- Front wall of a drone's battery cage. It stops the battery and lets air and a few leads through.
- Datum: centreline x 0, ground z 0, mm.
- Two uprights behind it, M3 threads at x ±86, z 259, 287.5 and 316.
- A sill behind its foot, M3 threads at z 241, x ±17.5 and ±52.5.
- The cage is 184 wide over its side plates, and its roof ends at z 355.5.
- A foam pad, 140 long, is taped to the back at z 293 to 301. The 4.5 kg battery pushes on it with up to 45 N.
- Thin leads pass at x ±60, z 330. A lead clip needs an M3 hole at x -61, z 348.
- Light, cheap, spray-proof. 200 a year.

A flat sheet covers all of this. I take 2 mm phenolic laminate: light, cheap, indifferent to water and kind to leads that rub on it. It is routed in one go, 184 x 120 mm, with dust extraction.

Ten upright slots, 33 x 9.5 mm, let air to the battery in two rows. The outer ones in the upper row also pass the leads. Between the rows I leave a solid band from z 287.5 to 306, where the foam pad sticks.

The slots in the middle leave 54 mm of height there. The battery's 45 N then bends the plate by about 1,150 N mm / 36 mm3 = 32 MPa, even without help from the sill. Phenolic sheet stands roughly 100.

Ten M3 screws hold it to uprights and sill. Shallow lines and a few 2.5 mm holes complete the face.

CAD program (CadQuery, mm):

```python
"""Cage front, drawn lying flat: y is the height above ground, and z runs forward from the back face, where the foam pad sticks."""

import cadquery as cq

CLEAR = {2.5: 2.9, 3: 3.4, 4: 4.3, 5: 5.3}  # clearance holes
PLATE_T = 2
BAR_TOP = 245
CAGE_HALF_W = 90
CAGE_TOP = 355.5
FRONT_FOOT = 235.5
STRUT = 8
STRUT_X = CAGE_HALF_W - STRUT / 2
FRONT_SCREW_Z = (259, 287.5, 316)
SILL_SCREW_X = (-52.5, -17.5, 17.5, 52.5)
SILL_Z = BAR_TOP - STRUT / 2
VENT_X, VENT_ROWS, VENT_SLOT = (-60, -32.5, 0, 32.5, 60), (271, 322.5), (33, 9.5)
FRONT_LINE = (79, 248, 348, 1, 0.3)
FRONT_HOLE = 77
CLIP_SCREW = (-61, 348)
SILL_LINE, LOW_HOLES = (48, 245), [(11, 250), (61, 246)]                        # half the line's length, and its height
SIDES = (1, -1)


def both_sides(half):
    """A polygon from its right half."""
    return half + [(-x, y) for x, y in reversed(half)]


FRONT_SCREWS = [(s * STRUT_X, z) for s in SIDES for z in FRONT_SCREW_Z] + [(x, SILL_Z) for x in SILL_SCREW_X]

half = CAGE_HALF_W + PLATE_T
edge = [(22, FRONT_FOOT), (25, FRONT_FOOT + 1.2), (48, FRONT_FOOT + 1.2), (51, FRONT_FOOT), (half, FRONT_FOOT), (half, CAGE_TOP)]
x, low, high, wide, deep = FRONT_LINE

plate = (
    cq.Workplane("XY")
    .polyline(both_sides(edge))
    .close()
    .extrude(PLATE_T)
    .edges("|Z exc (<X or >X)")
    .fillet(3)
    .edges("|Z and (<X or >X)")
    .fillet(4)
)

plate = (
    plate.faces(">Z")
    .workplane(origin=(0, 0, 0))
    .pushPoints([(x, z) for x in VENT_X for z in VENT_ROWS])
    .slot2D(*VENT_SLOT, 90)
    .cutThruAll()
    .pushPoints([*FRONT_SCREWS, CLIP_SCREW])
    .hole(CLEAR[3])
    .pushPoints([(s * FRONT_HOLE, FRONT_SCREW_Z[1]) for s in SIDES] + LOW_HOLES)
    .hole(2.5)
    .pushPoints([(s * x, (low + high) / 2) for s in SIDES])
    .slot2D(high - low + wide, wide, 90)
    .cutBlind(-deep)
    .pushPoints([(0, SILL_LINE[1])])
    .slot2D(2 * SILL_LINE[0] + wide, wide)
    .cutBlind(-deep)
)

result = plate
```
